Pairs of these hang a gripper's arm from its head and keep the arm upright as it moves sideways. The upper end turns on a greased 19.94 mm sleeve, next to a 28 mm spacer ring. The lower end, 50 mm away, is clamped by an M12 bolt with a 24 mm washer against the shoulder of another sleeve, whose 14.94 mm pilot is 5 mm long and must not come through. The link swings between 30° and 6° from upright. A full box parked off centre can put 1.5 kN along one link. The gripper works indoors in damp and grit, and 480 links are needed a year.

The 50 mm between the holes decides whether the arm stays upright, so both are reamed in one jig: 20 mm for the turning end, 15 mm for the clamped pilot. The rest is a plain slot shape, laser-cut from S355.

Thickness follows from the clamp. A 5 mm pilot needs more than 5 mm of plate, or the washer would bear on the sleeve; 6 mm leaves 1 mm in hand.

A width of 40 mm gives the 28 mm ring and the 24 mm washer a full seat and leaves 10 mm of steel beside the larger hole. There 1.5 kN acts on 20 × 6 mm, or 12.5 MPa, so the load doesn't set the size.

Both mouths of each hole have a 0.5 mm lead-in, which also clears the corner under the sleeve's shoulder. The link isn't handed and fits with either face outward.

CAD program (CadQuery, mm):

```python
"""Short link."""

from math import cos, radians, sin
import cadquery as cq


def polar(radius, angle, centre=(0, 0)):
    return centre[0] + radius * cos(radians(angle)), centre[1] + radius * sin(radians(angle))


LINK_L, LINK_LEAN = 50, 30  # both swinging sides of the parallelogram, and their lean when open
PLATE_T = 6
PIVOT_D = 20
PILOT_D = 15
EDGE = 0.5  # lead-ins on turned ends and holes
LINK_R = 20

link = (
    cq.Workplane("XY")
    .moveTo(*polar(LINK_L / 2, LINK_LEAN - 90))
    .slot2D(LINK_L + 2 * LINK_R, 2 * LINK_R, LINK_LEAN - 90)
    .moveTo(0, 0)
    .circle(PIVOT_D / 2)
    .moveTo(*polar(LINK_L, LINK_LEAN - 90))
    .circle(PILOT_D / 2)
    .extrude(PLATE_T)
)

# a lead-in at both mouths of each hole
link = link.edges("%CIRCLE").filter(lambda e: e.radius() < LINK_R - 1).chamfer(EDGE)

result = link
```
